A drone's hub is two level plates, and its battery bay hangs under the lower one. This part ties the plates together between the arms and, at four of its six places, carries the bay's pull into both.

- The plates' inner faces are 43 mm apart. Each plate is 2.5 mm thick, with a 4.5 mm hole on the part's axis.
- M4 screws enter from outside and reach up to 7.5 mm past the upper plate's inner face and 8 mm past the lower's.
- A wall stands with its face 8.75 mm from the axis.
- Pull: up to 300 N in a hard landing.
- The lower screw is fitted first; the upper plate comes on much later.
- Outdoor use, with some damp.
- 600 a year.

The two screws never meet, so one plain round post with a thread in each end does the job, and the lower end can be fixed long before the upper plate arrives.

It is sawn from 8 mm bright 6061 bar, then faced, drilled and tapped at each end. The bar's own surface stays as the outside, so only the ends are cut. The length is 43 mm, the plates' gap.

The M4 threads are 9 mm deep, 1 mm more than the longest screw reaches. The drill goes 11.1 mm deep for the tap's lead, which leaves 20.8 mm solid in the middle.

Round the thread the wall is 2 mm: 300 N / 37.7 mm² = 8 MPa. At 4 mm radius the post clears the wall by 4.75 mm. Chamfers of 0.3 mm take the burr off both ends, so they seat flat. Anodising keeps off the damp.

The model, in build123d:

```python
"""Hub post."""

from build123d import *

UP = (0, 0, 1)
DOWN = (0, 0, -1)
PITCH = {2.5: 0.45, 3: 0.5, 4: 0.7, 5: 0.8, 6: 1}  # ISO metric coarse
HUB_GAP = 43
POST_D = 8
POST_THREAD = 9


def seat(at, way):
    """A place whose z points along way."""
    return Plane(origin=at, z_dir=way).location


def outline(*points):
    """A flat figure through points (x, y); a third number rounds that corner."""
    with BuildSketch() as figure:
        Polygon(*[p[:2] for p in points], align=None)
        for x, y, radius in (p for p in points if len(p) == 3):
            fillet(figure.vertices().sort_by_distance((x, y, 0))[0], radius)
    return figure.sketch


def turned(*profile, mode=Mode.ADD):
    """Revolves (radius, z) points about z."""
    revolve(Plane.XZ * outline(*profile), Axis.Z, mode=mode)


def rod(at, way, d, length, mode=Mode.ADD):
    with Locations(seat(at, way)):
        Cylinder(d / 2, length, align=(Align.CENTER, Align.CENTER, Align.MIN), mode=mode)


def hole(at, way, d, depth, lead_in=0):
    rod(at, way, d, depth, Mode.SUBTRACT)
    if lead_in:
        with Locations(seat(at, way)):
            Cone(d / 2 + lead_in, d / 2, lead_in, align=(Align.CENTER, Align.CENTER, Align.MIN), mode=Mode.SUBTRACT)


def tapped(at, way, d, depth):
    """A blind thread, drilled three pitches deeper."""
    hole(at, way, d, depth)
    hole(at, way, d - PITCH[d], depth + 3 * PITCH[d])


with BuildPart() as post:
    turned((0, 0), (POST_D / 2 - 0.3, 0), (POST_D / 2, 0.3), (POST_D / 2, HUB_GAP - 0.3), (POST_D / 2 - 0.3, HUB_GAP), (0, HUB_GAP))
    tapped((0, 0, 0), UP, 4, POST_THREAD)
    tapped((0, 0, HUB_GAP), DOWN, 4, POST_THREAD)

result = post.part
```
